Between a drone's two rotors, two servos and two speed controllers stand on a pair of round decks. They need a cover that comes off sideways, since the mast runs through the middle and the motors above and below stay on. Make it as two identical halves, parting at 135° and 315°.

Height zero is midway between the decks. The decks are 103.4 mm in diameter, but cut away at both seams; at 135° a controller's flat front stands in the gap, 49.5 mm from the axis. The upper one's top face is at 27.5 mm and has four M3 threads at radius 45.1 mm, at 68.6° and every 90° on. The controllers reach from −35 to 35 mm and are cooled by the rotors' downwash. From 37 mm above and below the middle, the room belongs to the tilting motors. At rest the rotor blades hang outside and leave a 109 mm circle.

The load is only air and handling. Work from −10 to 60 °C; 240 halves a year.

The room is narrow: decks of 103.4 mm inside and hanging blades at 109 mm outside. A 2 mm wall from 104 to 108 mm fits between them. At 70 mm high it covers the controllers and stops 2 mm short of the tilting motors' room. Both ends stay open, so the downwash blows through.

Each half has inward ears at the top that rest on the upper deck, and two M3 screws hold it from above. Their heads sink into 6.6 mm pockets over 2.5 mm of nylon.

The seam is 0.2 mm wide. At one edge of each half a tongue, 50 mm high and 1.4 mm thick, reaches about 4 mm under the other half and keeps the thin edges in line. Placed at one edge only, it lets both halves be the same piece.

A mould drawn along the axis would need no slides, but half a degree of draft over 70 mm leans the whole wall by 0.6 mm, and of the 0.8 mm to spare beside it only 0.2 mm would be left. At 240 a year, sintered PA12 is simpler. A small lug stands inside the top rim.

CAD program (build123d, mm):

```python
"""Shroud. One half; it comes off sideways to free the servos. Its tongue slides under the other half."""

import math
from build123d import *

QUARTERS = (0, 90, 180, 270)
Z_LOWER, Z_UPPER = 627, 768  # the gimbals' centres
Z_MIDDLE = (Z_LOWER + Z_UPPER) / 2
DECK_T = 7
DECK_GAP = 41
DECK_HALF = 21
DECK_ARM = 9
Z_DECKS = (Z_MIDDLE - DECK_GAP / 2 - DECK_T, Z_MIDDLE + DECK_GAP / 2)
SHROUD_R, SHROUD_WALL, SHROUD_H = 54, 2, 70
SHROUD_AZ, SHROUD_SEAM, SHROUD_TONGUE = 45, 0.2, (9, 1.4, 50)  # two like halves
SHROUD_RIB_AZ, SHROUD_RIB = 18, (4, 6)  # a lug inside the rim of each half: how far it stands out, and its width
SHROUD_SCREW = (DECK_HALF - DECK_ARM / 2, 42)
CLEAR = {2.2: 2.5, 2.5: 2.9, 2.9: 3.3, 3: 3.4, 4: 4.5, 5: 5.5}
BASE = (Align.CENTER, Align.CENTER, Align.MIN)


def polar(r, azimuth, z=0):
    return Vector(r * math.cos(math.radians(azimuth)), r * math.sin(math.radians(azimuth)), z)


def outline(points, plane=Plane.XY):
    """A face through points. A third number rounds that corner; a negative one chamfers it."""
    corners = []
    for before, (x, y, *size), after in zip(points[-1:] + points[:-1], points, points[1:] + points[:1]):
        here = Vector(x, y)
        back, on = ((Vector(p[:2]) - here).normalized() for p in (before, after))
        if not size:
            corners.append([here])
        elif size[0] < 0:
            corners.append([here - back * size[0], here - on * size[0]])
        else:
            angle = math.radians(back.get_angle(on)) / 2
            leg, rise = size[0] / math.tan(angle), size[0] / math.sin(angle) - size[0]
            corners.append([here + back * leg, here + (back + on).normalized() * rise, here + on * leg])
    with BuildSketch(plane) as sketch:
        with BuildLine():
            for corner, following in zip(corners, corners[1:] + corners[:1]):
                if len(corner) > 1:
                    (Line if len(corner) == 2 else ThreePointArc)(*corner)
                Line(corner[-1], following[0])
        make_face()
    return sketch.sketch


def half(points):
    """The half section (radius, height) of a round piece."""
    return outline(points, Plane.XZ)


SHROUD_SPOTS = [Vector(SHROUD_SCREW).rotate(Axis.Z, a) for a in QUARTERS]
SHROUD_LEDGE = Z_DECKS[1] + DECK_T - Z_MIDDLE

inner = SHROUD_R - SHROUD_WALL
with BuildPart() as shroud:
    revolve(half([(inner, -SHROUD_H / 2, -0.6), (SHROUD_R, -SHROUD_H / 2, 1), (SHROUD_R, SHROUD_H / 2), (inner, SHROUD_H / 2)]), Axis.Z)
    with BuildSketch(Plane.XY.offset(SHROUD_LEDGE)):
        with PolarLocations(math.hypot(*SHROUD_SCREW) + 5, 4, math.degrees(math.atan2(*SHROUD_SCREW[::-1]))):
            SlotCenterToCenter(10, 10)
        with PolarLocations(inner, 1, SHROUD_RIB_AZ):
            RectangleRounded(2 * SHROUD_RIB[0], SHROUD_RIB[1], 1)
        Circle(inner + 1, mode=Mode.INTERSECT)
    extrude(amount=SHROUD_H / 2 - SHROUD_LEDGE)
    with Locations(*[at + (0, 0, SHROUD_LEDGE) for at in SHROUD_SPOTS]):
        Cylinder(CLEAR[3] / 2, 10, align=BASE, mode=Mode.SUBTRACT)
        with Locations((0, 0, 2.5)):
            Cylinder(3.3, 10, align=BASE, mode=Mode.SUBTRACT)
    split(bisect_by=Plane(polar(SHROUD_SEAM / 2, SHROUD_AZ), z_dir=polar(1, SHROUD_AZ)))
    length, thick, height = SHROUD_TONGUE
    with BuildSketch(Plane((0, 0, 0), x_dir=polar(1, SHROUD_AZ))):
        with Locations((0.5, inner - 0.4)):
            Rectangle(length, thick, align=(Align.CENTER, Align.MAX))
        with Locations((1, inner - 1)):
            Rectangle(length / 2 - 0.5, 1.5, align=(Align.MIN, Align.MIN))
    extrude(amount=height / 2, both=True)

result = shroud.part
```
